On the back of a court robot, one panel carries everything the user presses or plugs in. Heights are from the panel's middle, depths from its back face.

- It lies in an 81 × 231 mm recess of the rear shell, whose ends are full half circles, over a 70 × 186 mm opening with its middle at +2. Screw posts stand at ±20 across and ±100 in height.
- Stop button: 16 mm thread, 34 mm head, at +81.
- Four 3 mm lamps, 7.5 apart, at +43.
- Power button: 19 mm thread, at +17.
- A circuit board lies 14 mm behind the panel, with screws at ±20 across, at −4 and −54.
- On the board stand an XT60 socket (15.5 × 8.1, 16 tall) at −35, and at −73 a USB-A (14.6 × 7.2, 14 tall) and a USB-C (9 × 3.3, 7.5 tall), 10 mm right and 13 mm left of the middle as the user sees them.
- USB-C plugs measure up to 12.35 × 6.5 mm.
- Used outdoors; 2,000 a year.

The three sockets end at different heights above one flat board, so the panel's face has to step to meet them. That suits a PC-ABS moulding: an 80 × 230 mm plate, 2.5 mm thick, with hollows and posts moulded in.

The XT60 sits in a 28 × 18 mm well, 9 mm deep. The socket then ends 0.5 mm below the face, and the plug still has room round it. The USB recess is 2.5 mm deep, so its floor is level with the USB-A socket's mouth. The USB-C socket is 6.5 mm shorter, so a 13 × 7.2 mm pocket reaches down to it and lets the largest plug in.

Four 14 mm posts hold the board directly on the panel. Sockets and windows are therefore aligned by one part. The power button stands on a dome 5 mm high. All hollows taper, so the tool opens straight, with no slides.

The panel alone doesn't keep rain off the board, because each socket has a gap of 0.2 to 0.3 mm round it. Two rubber covers are therefore asked of their designer. They press into the well and the USB recess, 0.2 mm oversize all round, and each has a lip that lies 2 mm over the face, 33 × 23 and 54 × 22 mm. The one in the well is a hollow skirt, 6 mm deep, because the XT60 ends only 0.5 mm below the face. Each cover hangs on a strap, whose end fills a 2.4 × 11 mm slot beside the hollow and is held by a 1 mm bead behind the plate. The covers keep rain out only while they are shut, so nothing is plugged in while it rains.

The model, in build123d:

```python
"""Control panel."""

import functools
import math
from build123d import *

DRAFT = 1.5
CONSOLE_Z, CONSOLE, CONSOLE_Y, CONSOLE_T = 378, (80, 230), 217, 2.5
STOP_Z, LED_Z, LED_XS, POWER_Z, CHARGE_Z, USB_Z, USB_A_X, USB_C_X = 459, 421, (-11.25, -3.75, 3.75, 11.25), 395, 343, 305, -10, 13
POWER_DOME, CHARGE_WELL, USB_RECESS = (42, 27, 5), (28, 18, 9), (50, 18, 2.5)  # foot, top and height; width, height and depth
XT60, USB_A, USB_C = (15.5, 8.1, 16), (14.6, 7.2, 14), (9, 3.3, 7.5)  # upright on a board: width, height, and how far each stands off it
USB_C_PLUG = (13, 7.2)  # a pocket for the largest USB-C plug, 12.35 x 6.5, reaches down to the short socket
CONSOLE_SCREWS = [(x, CONSOLE_Z + z) for x in (-20, 20) for z in (-100, 100)]
PANEL_BOARD_Z = 362
PANEL_BOARD_Y = 203
PANEL_BOARD_HOLES = [(x, z) for x in (-20, 20) for z in (-38, 12)]


def tan(angle):
    return math.tan(math.radians(angle))


def on_z(z, x=0, y=0):
    return Plane((x, y, z), (1, 0, 0), (0, 0, 1))


def ruled(*wires):
    return Solid.make_loft(list(wires), ruled=True)


def oval(plane, w, h, r=None):
    """A rounded rectangle's wire; without r, a circle or a slot with round ends."""
    with BuildSketch() as sketch:
        if r:
            RectangleRounded(w, h, r)
        elif w == h:
            Circle(w / 2)
        else:
            SlotOverall(max(w, h), min(w, h), rotation=90 * (h > w))
    return sketch.sketch.wire().moved(plane.location)


def taper(plane, depth, w, h=None, r=None, draft=DRAFT):
    """A boss or core pin: w x h on the plane, narrowing by the draft over its depth along the normal."""
    h, less = h or w, 2 * abs(depth) * tan(draft)
    if w == h and not r:
        foot = plane if depth > 0 else Plane(plane.origin, plane.x_dir, -plane.z_dir)
        return Solid.make_cone(w / 2, (w - less) / 2, abs(depth), foot) if draft else Solid.make_cylinder(w / 2, abs(depth), foot)
    return ruled(oval(plane, w, h, r), oval(plane.offset(depth), w - less, h - less, r and max(r - less / 2, 0.4)))


def rod(plane, depth, d):
    return taper(plane, depth, d, draft=0)


def block(x0, x1, y0, y1, z0, z1):
    return Solid.make_box(abs(x1 - x0), abs(y1 - y0), abs(z1 - z0), Plane((min(x0, x1), min(y0, y1), min(z0, z1))))


def moulding(forms, *drilled):
    """A moulded shell is its outer form less its inner form, and less the holes that are drilled afterwards."""
    with BuildPart() as shell:
        add(forms[0])
        add(forms[1], mode=Mode.SUBTRACT)
        if drilled:
            add(list(drilled), mode=Mode.SUBTRACT)
    return shell.part


@functools.cache
def console_forms():
    """The control panel: as the user sees it, its x is to the right and its y up from its middle; z = 0 is its back.
    The constants above count x to the left, y toward the user, and heights from the ground."""
    on = lambda z, x, height: on_z(z, -x, height - CONSOLE_Z)
    board, (foot, top, high) = PANEL_BOARD_Y - CONSOLE_Y, POWER_DOME
    hollows = [(0, CHARGE_Z, *CHARGE_WELL[:2], 1, CONSOLE_T - CHARGE_WELL[2]), (0, USB_Z, *USB_RECESS[:2], USB_RECESS[1] / 2 - 0.5, CONSOLE_T - USB_RECESS[2]), (USB_C_X, USB_Z, *USB_C_PLUG, 2, board + USB_C[2])]
    windows = [(x, z, w + 0.4, h + 0.4, r) for x, z, (w, h, _), r in ((0, CHARGE_Z, XT60, 0.8), (USB_A_X, USB_Z, USB_A, 0.6), (USB_C_X, USB_Z, USB_C, 1.5))]
    with BuildPart() as outer:
        add(taper(on_z(board - 3), 3 - board + CONSOLE_T, CONSOLE[0] + 0.9, CONSOLE[1] + 0.9))
        add(Solid.make_cone(foot / 2, top / 2, high, on(CONSOLE_T, 0, POWER_Z)))
        add([taper(on(floor, x, z), 12, w, h, r, -1.5) for x, z, w, h, r, floor in hollows], mode=Mode.SUBTRACT)
        add([rod(on(-1, x, z), 10, d) for x, z, d in [(0, STOP_Z, 16.2), (0, POWER_Z, 19.2), *[(x, LED_Z, 3.2) for x in LED_XS], *[(x, z, 3.3) for x, z in CONSOLE_SCREWS]]], mode=Mode.SUBTRACT)
        add([taper(on(board + 4, x, z), 16, w, h, r, -0.6) for x, z, w, h, r in windows], mode=Mode.SUBTRACT)
        add([taper(on(-0.5, 30, z), 5, 2.4, 11, 1, -1) for z in (CHARGE_Z, USB_Z + 3)], mode=Mode.SUBTRACT)  # the straps of the rubber covers plug these
    with BuildPart() as inner:
        add([block(-150, 150, -200, 200, -80, 0), Solid.make_cone(foot / 2 - 1, top / 2 - 1, high, on(0, 0, POWER_Z))])
        add([taper(on(floor - 2, x, z), 12, w + 4, h + 4, r + 2, -1.5) for x, z, w, h, r, floor in hollows], mode=Mode.SUBTRACT)
        posts = [on(board, x, PANEL_BOARD_Z + z) for x, z in PANEL_BOARD_HOLES]
        add([taper(post, 1 - board, 5, draft=-1) for post in posts], mode=Mode.SUBTRACT)  # for the panel board
        add([rod(post.offset(-1), 8.5, 1.8) for post in posts])
    return outer.part, inner.part


result = moulding(console_forms())
```
